This is the large plate on the side of a robot's base that states its ratings. By law it has to stay with the machine, so it must not come off without tools, even after years of cleaning.

It goes on a flat, painted pad of ductile iron. The flat part is 312 mm wide and 162 mm high and leans back 1.5°. The iron behind it is at least 9 mm thick, with a hollow behind that.

The hall is damp, and the plate is wiped often. Passing people can touch its edges. There is no load beyond a knock. Quantity: 200 a year.

The plate fills the pad: 310 x 160 mm, in 1 mm stainless steel 304, laser-cut with 4 mm corner radii. The ratings are etched into the steel, about 0.1 mm deep, before the plate is fitted, as print would wear off under the cloth. The model leaves the lettering out.

Glue alone could let go over the years, so six grooved pins of 4 mm hold it. They are driven in, and their round heads have no slot to unscrew. An 8 mm pin leaves 7 mm in the iron, less than the 9 mm wall.

The six holes are 4.5 mm, which leaves play for the drilled pattern in the casting. They stand in two rows of three, 142 mm apart and 146 mm from hole to hole, each 9 mm from the edge. The middle pair keeps the long sides from lifting. Without it they would lie free over 292 mm, where a pull of 20 N lifts the thin steel by about 2 mm, and a cloth can catch behind it. With it no side lies free over more than 146 mm. Half the length leaves about a quarter of the lift, 0.5 mm, which is too narrow for the fold of a cloth. The base's designer is asked to drill the casting to the same pattern, with the middle pair 71 mm above and below the plate's centre. The outline is broken 0.2 mm on both faces, as hands meet it.

The model, in build123d:

```python
"""Rating plate."""

from collections import namedtuple
from math import radians, tan
from build123d import *

DRAFT = tan(radians(1.5))
CLEAR = {3: 3.4, 4: 4.5, 5: 5.5, 6: 6.6, 8: 9, 10: 11, 12: 13.5, 16: 17.5, 20: 22}
Holes = namedtuple("Holes", "plane points d depth reamed pointed", defaults=(False, False))  # pointed: it ends in the drill's cone


def row(step, count):
    return [step * (k - (count - 1) / 2) for k in range(count)]


BASE_FOOT = 32
BASE_WALL = 9
NEAR_PAD = (-172, 172, 206)
PAD_FACE, PAD_ROOT = 468, BASE_FOOT - 6
NAMEPLATE = (310, 160, 1)  # the ratings are etched 0.1 deep, which isn't drawn
NAMEPLATE_BREAK = 0.2  # on its cut edges
RATING_Z = (BASE_FOOT + NEAR_PAD[2]) / 2
RATING_FACE = Plane((0, (RATING_Z - PAD_ROOT) * DRAFT - PAD_FACE, RATING_Z), (1, 0, 0), (0, -1, DRAFT))
RIVET = (4, 8)
RIVET_HOLES = Holes(RATING_FACE, [(x, y) for x in row(NAMEPLATE[0] / 2 - 9, 3) for y in row(NAMEPLATE[1] - 18, 2)], RIVET[0], BASE_WALL + 5)  # the middle pair holds the long sides down


def handled(face):
    """The outline and the windows of a cut plate, without its screw holes."""
    return [wire for wire in face.wires() if wire.length > 200]


def cut_edges(plate):
    return [edge for face in plate.faces().filter_by(Axis.Z) for wire in handled(face) for edge in wire.edges()]


def rating_blank(size=NAMEPLATE):
    with BuildSketch() as blank:
        RectangleRounded(*size[:2], 4)
        if size is NAMEPLATE:
            with Locations(RIVET_HOLES.points):
                Circle(CLEAR[RIVET[0]] / 2, mode=Mode.SUBTRACT)
    return blank.sketch


blank = rating_blank()
thick = NAMEPLATE[2]
edge = NAMEPLATE_BREAK

with BuildPart() as piece:
    extrude(blank, thick, dir=(0, 0, 1))
    if edge:
        chamfer(cut_edges(piece), edge)

result = piece.part
```
